A servo motor's shaft seal wears and must come off from the front with hand tools, leaving the bearing alone. This part carries that seal, a 14 × 22 × 4 mm lip seal on a 14 mm shaft turning at up to 5000 r/min. It sits in a recess of the front flange, 47 mm across, whose floor is 5 mm behind the mounting face. From the floor a 28 mm bore runs on to 6.5 mm, and three M2.5 threads lie on a 41 mm circle. A circlip on the shaft sweeps 21.5 mm from 5.5 mm rearward. Nothing may stand beyond the pilot's end, 3 mm in front of the mounting face. The joint must resist water jets. 60,000 a year.

The seal has to run true to the shaft, so a short ring of 27.96 mm centres the carrier in the flange's 28 mm bore. It reaches 1 mm in and is bored to 24 mm, clear of the circlip.

The seal's pocket is 22 mm across and opens to the rear, with a 1 mm web in front of it. The seal therefore comes out with the carrier and is levered out from behind on the bench. The web's 14.6 mm hole clears the shaft by 0.3 mm.

Round the boss a 1.5 mm thick plate takes the three screws, whose heads stay behind the mounting face. Inside their circle, a face groove 2 mm wide and 1.2 deep holds a 28 × 1.5 mm O-ring, so water that follows a screw still meets the seal. It is die-cast in A380, with pocket and ring turned from the back in one chucking, and painted black.

With a plain plate, the carrier couldn't be relied on to come off with hand tools. With its screws out it still lies 3 mm behind the pilot's end, held by the seal's grip on the shaft; the gap round its plate is only 0.3 mm, and its boss tapers toward the front, so a tool finds no hold. The plate therefore has three M2.5 threads right through it, on the 41 mm circle midway between the screw holes. The carrier's own screws, 6 mm long, are turned evenly into these: they press on the recess's floor and lift the carrier by 4.5 mm, which frees the 1 mm ring from its bore. Backed out by 4 mm, they still hold in the plate's full thickness, and their heads stand clear of the pilot's end as handles for pliers. The threads lie outside the O-ring, so they open no way for water.

The model, in build123d:

```python
"""Seal carrier. It carries the shaft seal only, and comes off from the front without freeing the bearing."""

import math
from functools import cache
from build123d import *

FRAME = 60
FIT = 0.04
LEAD_IN, EDGE = 0.5, 0.3
STOCK = 0.3
DRAFT_IN = 3
CLEAR = {2: 2.4, 2.5: 2.9, 3: 3.4}
GROOVE_W = 2
GROOVE_DEPTH = 1.2
RECESS_Z = 5
CARRIER_D, CARRIER_Z, CARRIER_BOSS_D, CARRIER_R, CARRIER_HOLE = 46.4, 3.5, 35.4, 1, 14.6
CARRIER_PCD, CARRIER_SCREWS = 41, 3
CARRIER_GROOVE_D = 30.4
SEAL_OD, SEAL_W, SEAL_Z = 22, 4, 1  # it runs on the 14 mm shaft, which the bearing passes without touching
CARRIER_END, CLIP_ROOM = 6, 24  # the carrier's spigot, bored out round the circlip
LIP_BORE = 28
SEAL_END = SEAL_Z + SEAL_W


def tan(degrees):
    return math.tan(math.radians(degrees))


def polar(r, degrees):
    return r * math.cos(math.radians(degrees)), r * math.sin(math.radians(degrees))


def circle_of(pcd, count, first):
    return [polar(pcd / 2, first + 360 * k / count) for k in range(count)]


CARRIER_HOLES = circle_of(CARRIER_PCD, CARRIER_SCREWS, 90)
JACK_HOLES = circle_of(CARRIER_PCD, CARRIER_SCREWS, -90)  # midway between the screws


def section(*points, rounds=None):
    """Half of a round piece's section, through (radius, z) points; rounds gives a radius to some of them, by index."""
    with BuildSketch(Plane.XZ) as half:
        with BuildLine():
            Polyline(*points, close=True)
        make_face()
        for index, radius in (rounds or {}).items():
            fillet(half.vertices().sort_by_distance((*points[index], 0))[0], radius)
    return half.sketch


@cache
def carrier_casting():
    boss, plate, back, pocket = CARRIER_BOSS_D / 2, CARRIER_D / 2, CARRIER_END + STOCK, SEAL_OD / 2 - STOCK
    parting, ring, hole, slope = RECESS_Z + STOCK, LIP_BORE / 2 + STOCK, CARRIER_HOLE / 2 - STOCK, tan(DRAFT_IN)
    with BuildPart() as casting:
        revolve(section((hole - 0.2, 0), (boss - CARRIER_Z * slope, 0), (boss, CARRIER_Z), (plate + STOCK - 0.1, CARRIER_Z), (plate + STOCK, parting), (ring + 0.1, parting), (ring, back),
                        (pocket, back), (pocket - 0.4, SEAL_Z + STOCK), (hole, SEAL_Z + STOCK), rounds={1: CARRIER_R, 2: LEAD_IN, 5: LEAD_IN, 8: LEAD_IN}), Axis.Z)
    return casting.part


ring, pocket, hole = (LIP_BORE - FIT) / 2, SEAL_OD / 2, CARRIER_HOLE / 2
with BuildPart() as carrier:
    add(carrier_casting())
    revolve(section((FRAME, 0), (CARRIER_D / 2, 0), (CARRIER_D / 2, RECESS_Z), (ring, RECESS_Z), (ring, CARRIER_END - EDGE), (ring - EDGE, CARRIER_END), (CLIP_ROOM / 2, CARRIER_END), (CLIP_ROOM / 2, SEAL_END),
                    (pocket + EDGE, SEAL_END), (pocket, SEAL_END - LEAD_IN), (pocket, SEAL_Z), (hole, SEAL_Z), (hole, -1), (0, -1), (0, 10), (FRAME, 10)), Axis.Z, mode=Mode.SUBTRACT)
    with BuildSketch(Plane.XY.offset(RECESS_Z)):
        Circle((CARRIER_GROOVE_D + GROOVE_W) / 2)
        Circle((CARRIER_GROOVE_D - GROOVE_W) / 2, mode=Mode.SUBTRACT)
    extrude(amount=-GROOVE_DEPTH, mode=Mode.SUBTRACT)
    with Locations(*CARRIER_HOLES):
        Hole(CLEAR[2.5] / 2)
    # M2.5 threads right through the plate: the carrier's own screws, turned into them, push it off the flange
    with Locations(*JACK_HOLES):
        Hole(2.5 / 2)

result = carrier.part
```
